- Connects one winding tap to a hand-turned tap switch, under oil. The switch is turned only with the supply off.
- Zero is the underside of a moulded insulating deck, 12 mm thick, with 7 mm holes 64 mm from the switch's axis and at least 15° apart.
- Below the deck, a 32 mm contact ring, lying between −5 and −13, rolls from contact to contact and rests between two. A 20 N spring presses it outward, about 11 N on each.
- The rotor's plate turns below −13, out to a radius of 57 mm.
- On top go an M6 washer (1.6 mm), a thin nut (3), a cable lug (1.5), a spring washer (1.6) and a nut (5.2). Tightening them must not turn the contact.
- Current: 16.7 A; 18,000 / 43.3 = 416 A for 2 s in a fault. The parts are at 10 kV.
- Oil up to 100 °C.
- 18 per switch, so 9,000 a year.

Nine thousand small round parts a year suit a bar lathe and free-cutting brass. Silver plating keeps the joint's resistance low, although the ring presses with only 11 N.

The pin below the deck is 10 mm thick and 16 long. It clears the rotor's plate by 2 mm and leaves 6.7 mm of oil to its neighbour. Its end is rounded by 2 mm, to avoid a sharp edge at 10 kV, and the straight part still reaches 1 mm below the ring.

The shank is knurled to 7.04 mm and pressed into the 7 mm hole, so it holds when the nuts are tightened. The pin's shoulder bears on the deck from below.

The M6 stud stands 15 mm above the deck, for 12.9 mm of washers, lug and nuts. Its thread starts 2 mm inside the deck, so the first nut pulls the shoulder tight. The thread's core is 17.9 mm²: 416 / 17.9 = 23 A/mm² in a fault, which warms brass by only about 25 K in 2 s.

The model, in OpenSCAD:

```openscad
// Fixed contact. Its knurled shank is pressed into the deck, and doesn't turn with the nuts.

$fn = 96;

CONTACT_D = 10;
CONTACT_HOLE = 7;
DECK_T = 12;
CONTACT_SHANK = CONTACT_HOLE + 0.04;
CONTACT_SHANK_L = 8;
CONTACT_L = 16;

// An ISO metric thread along z, from its tip
CONTACT_THREAD_D = 6;
CONTACT_THREAD_PITCH = 1;
CONTACT_THREAD_START = DECK_T + 15;

CONTACT_FILLET = 2;

// Half section (r, z) of an outside thread's chamfer, with the tip up.
function tip(d, pitch, start) =
    let (neck = d - 1.5 * pitch)
    [[neck / 2, start], [d / 2, start - (d - neck) / 2]];

// Points of an arc about c, from angle a0 to a1.
function arc(c, radius, a0, a1, n = $fn / 4) =
    [for (i = [0 : n]) let (a = a0 + (a1 - a0) * i / n) c + radius * [cos(a), sin(a)]];

// A body of revolution about z from its half section (r, z).
module turned(points) {
    rotate_extrude() polygon(points);
}

r = CONTACT_D / 2;
stud = CONTACT_THREAD_D / 2;
shank = CONTACT_SHANK / 2;

turned(concat(
    [[0, CONTACT_THREAD_START]],
    tip(CONTACT_THREAD_D, CONTACT_THREAD_PITCH, CONTACT_THREAD_START),
    [[stud, CONTACT_SHANK_L], [shank, CONTACT_SHANK_L - 1], [shank, 0], [r, 0]],
    arc([r - CONTACT_FILLET, CONTACT_FILLET - CONTACT_L], CONTACT_FILLET, 0, -90),
    [[0, -CONTACT_L]]
));
```
